Spatter flies up toward the cover glass of a laser welding head. This part must blow a flat sheet of air across the beam, under the glass, from +y to −y.

Its datum is the beam axis at its top face, on which the glass's drawer slides. The beam needs 24 mm clear. Four M4 screws at (±21, ±21) come up through it into the head, and their heads must not stand out below. A flat steel shield lies against the underside at 12 mm depth, on four M3 screws at (±21, ±12). Dry air at 5 bar arrives by an M5 fitting on the +y side. The block above is 52 mm square. We build 200 heads a year.

A thin air sheet needs an even gap, and the shield can form one side of it. So plenum, slit and channel are milled into the underside of a 6061 block, and the shield closes them.

Air enters a plenum 29 mm long and 9 mm deep, which evens out the pressure. It leaves over a 2 mm lip by a slit 24 mm wide and 0.1 mm high, as wide as the beam hole. At 5 bar, 2.4 mm² passes at most about 170 litres a minute. The slit is cut in one set-up with the face that closes it, since 0.05 mm of error would change the flow by half.

Beyond the lip a channel 30 mm wide and 9 mm deep crosses the beam and opens at the −y side, so air and spatter leave together. Above it, 3 mm of metal carries the drawer. Counterbores 6 mm deep sink the M4 heads.

CAD program (build123d, mm):

```python
"""Air knife. The drawer slides on its top; the spatter shield closes plenum and slit from below.
The brief's datum, the beam axis at the top face, lies here at (120, 0, -121); the axes point the same way."""

import math
from typing import NamedTuple
from build123d import *

WAY = {"+X": (1, 0, 0), "-X": (-1, 0, 0), "+Y": (0, 1, 0), "-Y": (0, -1, 0), "+Z": (0, 0, 1), "-Z": (0, 0, -1)}
PITCH = {3: 0.5, 4: 0.7, 5: 0.8, 6: 1.0, 8: 1.25, 10: 1.5, 12: 1.75, 16: 2.0}
CLEAR = {3: 3.4, 4: 4.5, 5: 5.5, 6: 6.6, 8: 9, 10: 11, 12: 13.5, 16: 17.5}


class Holes(NamedTuple):
    """Like holes. kind: drill, spot (flat bottom), ream or tap (blind, depth is what fits), ream through or tap through."""
    way: str
    level: float
    at: list
    d: float
    depth: float
    kind: str = "drill"
    fine: float = 0

    @property
    def pitch(self):
        return self.fine or PITCH[self.d]

    @property
    def drilled(self):
        return self.depth + (3 * self.pitch if self.kind == "tap" else 0)

    def only(self, k):
        return self._replace(at=[self.at[k]])

    def frames(self, lift=0):
        return [on(self.way, self.level, p) * Pos(0, 0, lift) for p in self.at]

    def rooms(self):
        r, steps = self.d / 2, [(self.d / 2, -self.depth)]
        if self.kind == "tap":
            steps += [(r - self.pitch / 2, -self.depth), (r - self.pitch / 2, -self.drilled)]
        room = spun([(0, 0), (r, 0), *steps, (0, -self.drilled)])
        return [room.moved(f) for f in self.frames()]


class Pocket(NamedTuple):
    """A flat-bottomed pocket or a faced pad: corners (u, v) or (u, v, radius)."""
    way: str
    level: float
    corners: list
    depth: float

    def rooms(self):
        return [Solid.extrude(outline(self.corners).moved(Location(across(self.way, self.level))), Vector(WAY[self.way]) * -self.depth)]


def grid(us, vs):
    return [(u, v) for u in us for v in vs]


def oblong(u0, u1, v0, v1, r=0):
    return [(u0, v0, r), (u1, v0, r), (u1, v1, r), (u0, v1, r)]


def centred(width, height, r=0, at=(0, 0)):
    return oblong(at[0] - width / 2, at[0] + width / 2, at[1] - height / 2, at[1] + height / 2, r)


def across(axis, level=0):
    """The sketch plane square to an axis."""
    return {"X": Plane.YZ.offset(level), "Y": Plane.XZ.offset(-level), "Z": Plane.XY.offset(level)}[axis[-1]]


def on(way, level=0, at=(0, 0)):
    """A frame on a face, with z out of it."""
    return Location(Plane(across(way, level).from_local_coords(tuple(at)), x_dir=WAY["+Y" if "X" in way else "+X"], z_dir=WAY[way]))


BEAM_X = 120
BEAM_D = 24
BEAM_AT = (BEAM_X, 0)
BODY_Z = (-95, 108)
BODY_BOTTOM = Holes("-Z", BODY_Z[0], grid((BEAM_X - 21, BEAM_X + 21), (-21, 21)), 4, 9.5, "tap")
FOCUS_HALF, FOCUS_H, KNIFE_H = 26, 26, 12
FOCUS_BOTTOM = BODY_Z[0] - FOCUS_H
KNIFE_BOTTOM = FOCUS_BOTTOM - KNIFE_H
FOCUS = centred(2 * FOCUS_HALF, 2 * FOCUS_HALF, 3, BEAM_AT)
JET_H, JET_SLIT, JET_LIP = 9, 0.1, (13, 15)
KNIFE_CHANNEL = Pocket("-Z", KNIFE_BOTTOM, oblong(BEAM_X - 15, BEAM_X + 15, -FOCUS_HALF - 8, JET_LIP[0], 3.5), JET_H)
KNIFE_PLENUM = Pocket("-Z", KNIFE_BOTTOM, oblong(BEAM_X - 14.5, BEAM_X + 14.5, JET_LIP[1], JET_LIP[1] + 5, 2.2), JET_H)
KNIFE_SLIT = Pocket("-Z", KNIFE_BOTTOM, oblong(BEAM_X - BEAM_D / 2, BEAM_X + BEAM_D / 2, JET_LIP[0] - 3, JET_LIP[1] + 3, 2.2), JET_SLIT)
KNIFE_AIR = Holes("+Y", FOCUS_HALF, [(BEAM_X, KNIFE_BOTTOM + 6)], 5, FOCUS_HALF - JET_LIP[1] - 5, "tap through")
KNIFE_BEAM = Holes("+Z", FOCUS_BOTTOM, [BEAM_AT], BEAM_D, KNIFE_H)
KNIFE_SINKS = Holes("-Z", KNIFE_BOTTOM, BODY_BOTTOM.at, 7.5, 6, "spot")
KNIFE_BOLTS = Holes("-Z", KNIFE_BOTTOM + KNIFE_SINKS.depth, BODY_BOTTOM.at, CLEAR[4], KNIFE_H - KNIFE_SINKS.depth)
KNIFE_TAPS = Holes("-Z", KNIFE_BOTTOM, grid((BEAM_X - 21, BEAM_X + 21), (-12, 12)), 3, 7, "tap")


def bends(corners):
    """Each corner as (where its round starts, its middle, where it ends); a sharp one is a single point."""
    out = []
    for before, corner, after in zip(corners[-1:] + corners[:-1], corners, corners[1:] + corners[:1]):
        p, r = Vector(corner[:2]), corner[2] if len(corner) > 2 else 0
        if not r:
            out.append((p,))
            continue
        a, b = (Vector(before[:2]) - p).normalized(), (Vector(after[:2]) - p).normalized()
        half = math.radians(a.get_angle(b)) / 2
        out.append((p + a * r / math.tan(half), p + (a + b).normalized() * (r / math.sin(half) - r), p + b * r / math.tan(half)))
    return out


def outline(corners):
    """A face through corners (u, v) or (u, v, radius)."""
    runs, edges = bends(corners), []
    for run, after in zip(runs, runs[1:] + runs[:1]):
        if len(run) == 3:
            edges.append(Edge.make_three_point_arc(*run))
        if (run[-1] - after[0]).length > 1e-4:
            edges.append(Edge.make_line(run[-1], after[0]))
    return Face(Wire(edges))


def spun(profile):
    return Solid.revolve(outline(profile).moved(Location(Plane.XZ)), 360, Axis.Z)


def prism(face, axis, start, end, taper=0, mode=Mode.ADD):
    """Extrudes a face along an axis, from one level to another."""
    way = Vector(WAY["+" + axis[-1]]) * math.copysign(1, end - start)
    placed = face.moved(Location(across(axis, start)))
    extrude(placed if placed.normal_at().dot(way) > 0 else -placed, abs(end - start), taper=taper, mode=mode)


def block(corners, start, end, axis="Z", mode=Mode.ADD):
    prism(outline(corners), axis, start, end, mode=mode)


def machine(*features):
    """Cuts holes, seats, grooves and pockets."""
    add([room for feature in features for room in feature.rooms()], mode=Mode.SUBTRACT)


with BuildPart() as knife:
    block(FOCUS, KNIFE_BOTTOM, FOCUS_BOTTOM)
    machine(KNIFE_BEAM, KNIFE_CHANNEL, KNIFE_PLENUM, KNIFE_SLIT, KNIFE_AIR, KNIFE_SINKS, KNIFE_BOLTS, KNIFE_TAPS)

result = knife.part
```
